- Carries one drive wheel of an indoor robot and slides 10 mm up and down from mid-travel.
- Datum: on the floor, midway between the guides; x toward the wheel, z up. Values at mid-travel.
- Guides: two, 12 mm, vertical, at y = ±40. Plain bushes, 14.06 mm outside with 1 mm flanges, enter from above and below.
- Rubber stops on the guides: faces at z = 44 and 146.
- Springs, 25 mm outside, press on top round each guide.
- Wheel shaft: along x at z = 80, 15 mm with level flats 13 apart, fitted from below. An 8 mm steel plate with M6 screws at (±8, ±13) clamps it.
- Tyre: centre x = 45, inner side x = 22.5.
- Drop sensor: 8 mm face at y = -55.5, z = 48, sensing metal within 4 mm. Silent at 5.7 mm drop, tripped by 9. The other wheel's carrier is turned half round.
- Loads: 230 N up at the tyre, 4.7 N·m about the shaft.
- 2,000 a year.

The stops leave 102 mm; two travels and two flanges take 22, so the body is 80 mm high. Springs of 25 mm set the plan: 32 × 108 mm holds them fully.

The tyre's offset gives 230 × 45 = 10.4 N·m. Bushes at the far ends of the 14 mm bores, 66 mm apart, take it with 157 N.

I mill it from 6061-T6, with bush bores, shaft seat and threads in one set-up, because the wheel's alignment depends on them. The shaft sits in a 15.1 mm slot, its upper flat against the roof, which resists the motor's torque. The face above the clamp plate stands 0.5 mm clear, so the screws squeeze the shaft and not the body. Their threads are 16 mm deep.

Steps of 4 × 4 mm cut the lower end edges. Without them the metal would reach the sensor's face after 3 mm of drop; with them it takes 7. Both ends have one, so one piece serves both wheels.

CAD program (CadQuery, mm):

```python
"""Carrier. The steps at its ends keep the drop sensor silent while the wheel follows the foot of a ramp."""

import cadquery as cq


def pair(*places):
    return [(side * x, y) for x, y in places for side in (1, -1)]


def four(x, y):
    return pair((x, -y), (x, y))


CHAMFER = 0.5
WHEEL_R = 80
SHAFT_D = 15
SHAFT_FLATS = 13
SHAFT_SEAT = SHAFT_D + 0.1
SLIDE_Y = 40
CARRIER_W, CARRIER_L, CARRIER_Z, CARRIER_H, CARRIER_NOTCH, CARRIER_STEP = 32, 108, 55, 80, 50, 4
CARRIER_TOP = CARRIER_Z + CARRIER_H
CLAMP_Z = WHEEL_R - SHAFT_FLATS / 2
CLAMP_GAP = 0.5
CLAMP_SCREWS = four(8, 13)
CLAMP_THREAD = 16
CLAMP_DRILL = 20
BUSH_D = 14

bores, seat = [(0, SLIDE_Y), (0, -SLIDE_Y)], CLAMP_Z + CLAMP_GAP

half = [
    (CARRIER_L / 2, CARRIER_TOP),
    (CARRIER_L / 2, CARRIER_Z + CARRIER_STEP),
    (CARRIER_L / 2 - CARRIER_STEP, CARRIER_Z + CARRIER_STEP),
    (CARRIER_L / 2 - CARRIER_STEP, CARRIER_Z),
    (CARRIER_NOTCH / 2, CARRIER_Z),
    (CARRIER_NOTCH / 2, seat),
    (SHAFT_SEAT / 2, seat),
    (SHAFT_SEAT / 2, CLAMP_Z + SHAFT_FLATS),
]
profile = half + [(-y, z) for y, z in reversed(half)]

part = (
    cq.Workplane("YZ")
    .polyline(profile)
    .close()
    .extrude(CARRIER_W / 2, both=True)
    .faces(">Z")
    .workplane(origin=(0, 0, 0))
    .pushPoints(bores)
    .hole(BUSH_D)
    .edges("%CIRCLE")
    .chamfer(CHAMFER)
)

screws = cq.Workplane("XY", origin=(0, 0, seat)).pushPoints(CLAMP_SCREWS)
part = part.cut(screws.circle(6 / 2).extrude(CLAMP_THREAD))
part = part.cut(screws.circle(5 / 2).extrude(CLAMP_DRILL))

result = part
```
